Rear shell of a toy robot's torso. Datum: shoulder axis, y up, depth measured back from the parting with the front shell.

Each arm turns in both shells: a 9 mm journal at x 37.8 to 39.7, a 12 mm flange at 35.3 to 37.8, and a 6.25 mm stub carrying a friction ring of 1.5 mm cord at x 29. A tab on the flange, 2.6 mm wide, reaches 7.4 mm from the axis. The torso pivots on 3 mm pins at y −27, between cheeks that stand at x ±30.26 there. On the left leg's inner face, x 23, a spring-loaded lift sector engages along the parting line with two cones, 3.8 mm wide at x 22.8 and 0.8 mm high, 4.4 mm either side of the pin.

Screw points to the front shell are at (±27.5, −13) and (±19, 0), and to the head at (±6, 28.5). At (±19, 0) the front shell's 4.8 mm bosses stand 1 mm past the parting. Linkage and lamp leads run between the legs and must be hidden from behind. Folded, the tail's roof comes to 11 mm depth at y −28 and 17 mm at y −6.

Loads are a child's hands. 60,000 a year.

Splitting the torso through the shoulder axis lets arms and pivot pins be laid in and trapped, so this shell is a row of half bores under a skin. It is ABS, 1.6 mm thick, opening front to back.

The shoulder barrel is 22 mm across, with ribs inside that carry the seats. Each ring's groove is 8.65 mm wide round the 6.25 mm stub. That leaves 1.2 mm for a 1.5 mm cord, and the squeeze holds the arm's pose. Another rib stops the arm's swing.

Two legs run down to the pivots. The left one has half of a V groove for the cones, open at its foot.

Between the legs a hollow plate with a ribbed pack hides linkage and leads. It is about 10 mm deep at its lower end and just under 14 mm at the pack, because the tail's roof slopes away there.

All six screws enter from behind, the two in the barrel with sunk heads, which keeps the robot's front clean.

The part in build123d (millimetres):

```python
"""Torso back. Drawn with its depth along +z; the last step mirrors it, so in the finished shell z points to the front and depth is -z."""

import functools
import itertools
import math
from build123d import *

WALL = 1.6
DRAFT = 1.0
CREASE = 0.2  # facets that differ by less are one
PLAY = 0.2
CLEAR = 2.6
HEAD_ROOM = 5.0
BOSS, WELL = 4.8, 7.6  # screw boss; tube round a sunk screw head
NEST = 1
SEAT = 2.4
SHAFT = 3.0
TORSO_LENGTH = 27
SECTOR_END = 22.8
SECTOR_DOG, SECTOR_DOG_D, SECTOR_DOG_HEIGHT, SECTOR_DOG_FLANK = 4.4, 3.8, 0.8, 30  # a cone on each side of the pin carries the torso by a groove in its leg; the sector slides out of it on its pin
BARREL_R, BARREL_END, CAP_R, CAP_END = 11, 33.3, 9.4, 39.7
TORSO_LEG, HIP_BLOCK = (23, 29.5, 5.5), (32, -17, 7.5)  # x from, to, half depth; x to, y from, half depth
THRUST_RING = (6, 30.2)  # by which the left leg bears on its cheek
NECK_PLATE = (10, 33)
NECK_BACK = 4.5
BACK_PLATE = [(24.7, -2, 7.8), (24.7, -28.5, 7.4), (21.6, -2, 10.4), (21.6, -28.5, 9.8)]  # between the legs, over linkage and leads
BACK_VAULT = [(25, -2.4, 7.8), (25, -34, 7.4), (22, -2.4, 10.4), (22, -34, 9.8)]  # its hollow runs out through the lower end
BACK_PACK, BACK_RIBS = [(13, -3, 10), (10, -6, 13.2), (7.5, -20, 12), (9, -25.5, 9.6)], (-9, -12.5, -16)
TORSO_SCREWS, HIP_SEAT, HEAD_SCREW = [(27.5, -13), (19, 0)], 6.9, (6, 28.5)
ARM_JOURNAL = 9
ARM_STUB = 6.25
ARM_FLANGE = 12
O_RING_AT, FLANGE_AT = 29, (35.3, 37.8)
ARM_STOPS = [(-2.8, 0, 3), (-0.7, 2, 3)]  # y from, to; depth in the front shell and in the back one


def sin(degrees):
    return math.sin(math.radians(degrees))


def cos(degrees):
    return math.cos(math.radians(degrees))


def tan(degrees):
    return math.tan(math.radians(degrees))


def polar(radius, angle, centre=(0, 0)):
    return (centre[0] + radius * cos(angle), centre[1] + radius * sin(angle))


def flip(points):
    return [(-p[0], *p[1:]) for p in points]


def whole(half):
    """The corners on the +X side, followed by their mirror images."""
    return [*half, *flip([p for p in half[::-1] if p[0]])]


def rect(x0, x1, y0, y1, r=0):
    return [(x0, y0, r), (x1, y0, r), (x1, y1, r), (x0, y1, r)]


def outline(corners, inset=0.0, z=0.0):
    """A closed wire through corners (x, y) or (x, y, radius), moved inward by inset."""
    spots = [Vector(c[0], c[1], z) for c in corners]
    hand = math.copysign(1, sum(a.cross(b).Z for a, b in zip(spots, spots[1:] + spots[:1])))
    ends, edges = [], []
    for k, (spot, corner) in enumerate(zip(spots, corners)):
        come, go = (spot - spots[k - 1]).normalized(), (spots[(k + 1) % len(spots)] - spot).normalized()
        turn = math.atan2(come.cross(go).Z, come.dot(go))
        spot += Vector(0, 0, hand).cross(come + go) * (inset / (1 + come.dot(go)))
        if len(corner) > 2 and corner[2]:
            r = max(corner[2] - inset * math.copysign(1, turn * hand), 0.1)
            reach = r * math.tan(abs(turn) / 2)
            ends.append((spot - come * reach, spot + (go - come).normalized() * (r / math.cos(turn / 2) - r), spot + go * reach))
        else:
            ends.append((spot,))
    for here, after in zip(ends, ends[1:] + ends[:1]):
        if len(here) > 1:
            edges.append(Edge.make_three_point_arc(*here))
        if (after[0] - here[-1]).length > 1e-5:
            edges.append(Edge.make_line(here[-1], after[0]))
    return Wire(edges)


def pad(corners, z0, z1, draft=DRAFT, inset=0.0):
    """The outline at z0, drawn to z1; it narrows on the way by the draft."""
    if not draft:
        return Solid.extrude(Face(outline(corners, inset, z0)), (0, 0, z1 - z0))
    return Solid.make_loft([outline(corners, inset, z0), outline(corners, inset + abs(z1 - z0) * tan(draft), z1)], ruled=True)


def block(x0, x1, y0, y1, z0, z1):
    return pad(rect(x0, x1, y0, y1), z0, z1, 0)


def across(corners, x0, x1):
    """A side profile (y, z), drawn along X."""
    return Plane.YZ * pad(corners, x0, x1, 0)


def rod(start, end, d, draft=0.0):
    """A cylinder of diameter d at start; with draft it narrows toward its end."""
    way = Vector(end) - Vector(start)
    at = Plane(start, z_dir=way)
    return Solid.make_cone(d / 2, d / 2 - way.length * tan(draft), way.length, at) if draft else Solid.make_cylinder(d / 2, way.length, at)


def post(at, d, z0, z1, draft=0.6):
    return rod((*at[:2], z0), (*at[:2], z1), d, draft)


def boss(at, tip, root, d=BOSS):
    """A boss of diameter d at its tip, which thickens toward its root."""
    return post(at, d, tip, root, -0.6)


def rib(x0, x1, y0, y1, tip, root):
    return pad(rect(x0, x1, y0, y1), tip, root, -0.6)


def clearance(at, narrow, wide, d=CLEAR):
    return post(at, d, narrow, wide, -0.6)


def cup(at, z=0.0, way=1):
    return post(at, BOSS + 0.1, z, z + way * NEST, 8)


def cross(at, d, x0, x1):
    """A cylinder along X through (y, z)."""
    return rod((x0, *at), (x1, *at), d)


def dot(a, b):
    return a[0] * b[0] + a[1] * b[1] + a[2] * b[2]


@functools.cache
def facets(points, draft):
    """The planes (normal, distance) that lie on the points from above, and those that fall away from their rim with draft."""
    ways, found = [], []
    for a, b, c in itertools.combinations(points, 3):
        u, v = [q - p for p, q in zip(a, b)], [q - p for p, q in zip(a, c)]
        way = [u[k - 2] * v[k - 1] - u[k - 1] * v[k - 2] for k in range(3)]
        size = math.copysign(math.hypot(*way), way[2])
        if abs(size) > 1e-6 and way[2] / size > sin(draft + 0.5):
            ways.append(([w / size for w in way], 3))
    for a, b in itertools.permutations(points, 2):
        run = math.dist(a[:2], b[:2])
        if run > 1e-6 and abs(lean := tan(draft) * (a[2] - b[2]) / run) < 0.5:
            bearing = math.atan2(b[1] - a[1], b[0] - a[0]) + math.acos(lean)
            ways.append(([cos(draft) * math.cos(bearing), cos(draft) * math.sin(bearing), sin(draft)], 2))
    for way, least in sorted(ways, key=lambda w: (w[1], -w[0][2])):
        height = max(dot(way, p) for p in points)
        on = [p for p in points if height - dot(way, p) < 1e-7]
        if len(on) >= least and not any(dot(way, w) > 0.99 and all(h - dot(w, p) < (CREASE if least > 2 and way[0] * w[0] >= 0 else 1e-5) for p in on) for w, h in found):
            found.append((way, height))
    return found


def faceted(planes):
    """The solid that lies behind all the planes."""
    faces = []
    for way, height in planes:
        at = Plane(Vector(way) * height, z_dir=way)
        corners = [tuple(at.from_local_coords(polar(900, 120 * k))) for k in range(3)]
        for other, limit in planes:
            past, inside = [dot(other, c) - limit for c in corners], []
            for k, (corner, gap) in enumerate(zip(corners, past)):
                if min(gap, past[k - 1]) < -1e-7 and max(gap, past[k - 1]) > 1e-7:
                    inside.append([p + (q - p) * gap / (gap - past[k - 1]) for p, q in zip(corner, corners[k - 1])])
                if gap <= 1e-7:
                    inside.append(corner)
            corners = inside
        if len(corners) > 2:
            faces.append(Face(Wire.make_polygon([tuple(c) for c in corners])))
    return Solid(Shell(faces))


def crown(points, floor, inset=0.0, r=0.0, draft=DRAFT):
    """A faceted hump over the points, standing on z = floor with drafted sides and edges of radius r. With inset: the room under a wall that thick."""
    r = max(r - inset, 0)
    hump = faceted([*((way, height - inset - r) for way, height in facets(tuple(points), draft)), ((0, 0, -1), 2 * r - floor)])
    return hump.offset_3d(None, r, kind=Kind.ARC).split(Plane.XY.offset(floor), Keep.TOP) if r else hump


def pair(*shapes):
    return [*shapes, *(s.mirror(Plane.YZ) for s in shapes)]


def fused(first, *others):
    return first.fuse(*others)


def less(shape, *tools):
    return Compound(shape.solids()).cut(*tools)


def both(shape, other):
    """What the two shapes have in common."""
    return Compound((shape & other).solids())


def join(*shapes):
    add(list(shapes))


def cut(*shapes):
    add(list(shapes), mode=Mode.SUBTRACT)


def torso_body(inset=0.0):
    """Half of the shoulder barrel with its two legs, standing on z = 0."""
    x0, x1, depth = TORSO_LEG
    floor, low = -1 if inset else 0, -TORSO_LENGTH - depth + inset
    barrel = lambda r, end: both(cross((0, 0), 2 * (r - inset), -45, 45), pad(rect(-end, end, -15, 15), floor, 15, inset=inset))
    leg = both(pad(rect(x0, x1, -40, -4), floor, 9, inset=inset), across([(low, -2), (low, depth - inset, depth - inset - 0.1), (0, depth - inset), (0, -2)], 0, 40))
    hip = pad(rect(x0 + 0.3, HIP_BLOCK[0], HIP_BLOCK[1], -2, 1), floor, HIP_BLOCK[2] - inset, inset=inset)
    return fused(barrel(BARREL_R, BARREL_END), barrel(CAP_R, CAP_END), *pair(leg, hip))


def torso_seats(stop):
    """The ribs round the friction rings, and the stops that the arms' tabs meet."""
    return pair(rib(O_RING_AT - 2.2, O_RING_AT + 2.2, -7, 12, 0, 15), rib(FLANGE_AT[0] - 0.1, CAP_END, *stop, 15))


def dog_groove():
    """In the left leg, along the parting and out through its foot: the sector's two cones bear on its flanks, clear of its floor."""
    half = SECTOR_DOG_D / 2 + 0.01
    reach = SECTOR_DOG + half + PLAY
    plan = rect(-TORSO_LENGTH - 2 * reach, reach - TORSO_LENGTH, -half, half, half - 0.1)
    return Plane.YZ * pad(plan, SECTOR_END, SECTOR_END + SECTOR_DOG_HEIGHT + 0.1, 90 - SECTOR_DOG_FLANK)


def torso_bores():
    return [
        *pair(cross((0, 0), ARM_JOURNAL + PLAY, FLANGE_AT[1], 45), cross((0, 0), ARM_STUB + PLAY, O_RING_AT - 4, O_RING_AT + 3), cross((0, 0), ARM_STUB + 2.4, O_RING_AT - 1, O_RING_AT + 1)),
        *pair(cross((0, 0), ARM_FLANGE + 0.4, FLANGE_AT[0] - 1, FLANGE_AT[1] + 0.1)),
        cross((-TORSO_LENGTH, 0), SHAFT + 0.1, -45, 45),
        dog_groove(),
    ]


def thrust_ring():
    return both(cross((-TORSO_LENGTH, 0), THRUST_RING[0], TORSO_LEG[1] - 1, THRUST_RING[1]), block(0, 40, -40, 0, 0, 9))


half, top = NECK_PLATE
gap, pack = TORSO_LEG[0], lambda inset: crown(whole(BACK_PACK), 7 - inset, inset, 1)
with BuildPart() as shell:
    join(torso_body(), pad(rect(-half, half, 5, top, 3), 0, NECK_BACK), thrust_ring(), crown(whole(BACK_PLATE), 0, r=1.5), pack(0))
    join(*(both(pack(0).translate((0, 0, 0.6)), pad(rect(-6, 6, y - 0.9, y + 0.9), 10, 15)) for y in BACK_RIBS))
    vault = crown(whole(BACK_VAULT), -1, WALL, 1.5 * WALL)
    vault = less(fused(both(vault, pad(rect(-gap, gap, -40, 5), -0.5, 15, 0.6)), pack(WALL)), rib(-30, 30, -BARREL_R - 0.05, WALL - BARREL_R + 0.05, 0, 15))
    room = fused(torso_body(WALL), pad(rect(-half, half, 3, top, 3), -1, NECK_BACK - WALL, inset=WALL), *vault.solids())
    cut(less(room, *torso_seats(ARM_STOPS[1]), *pair(boss(TORSO_SCREWS[0], 0, 15), boss(TORSO_SCREWS[1], 0, 15, WELL), boss(HEAD_SCREW, 0, 15))))
    cut(*torso_bores(), *pair(*(clearance(at, 0, 12) for at in [*TORSO_SCREWS, HEAD_SCREW]), post(TORSO_SCREWS[0], HEAD_ROOM, HIP_SEAT, 15, -0.6), post(TORSO_SCREWS[1], HEAD_ROOM, SEAT, 15, -0.6), cup(TORSO_SCREWS[1])), block(-14, -9, -12, -8, -1, 2.4))
    mirror(about=Plane.XY, mode=Mode.REPLACE)

result = shell.part
```
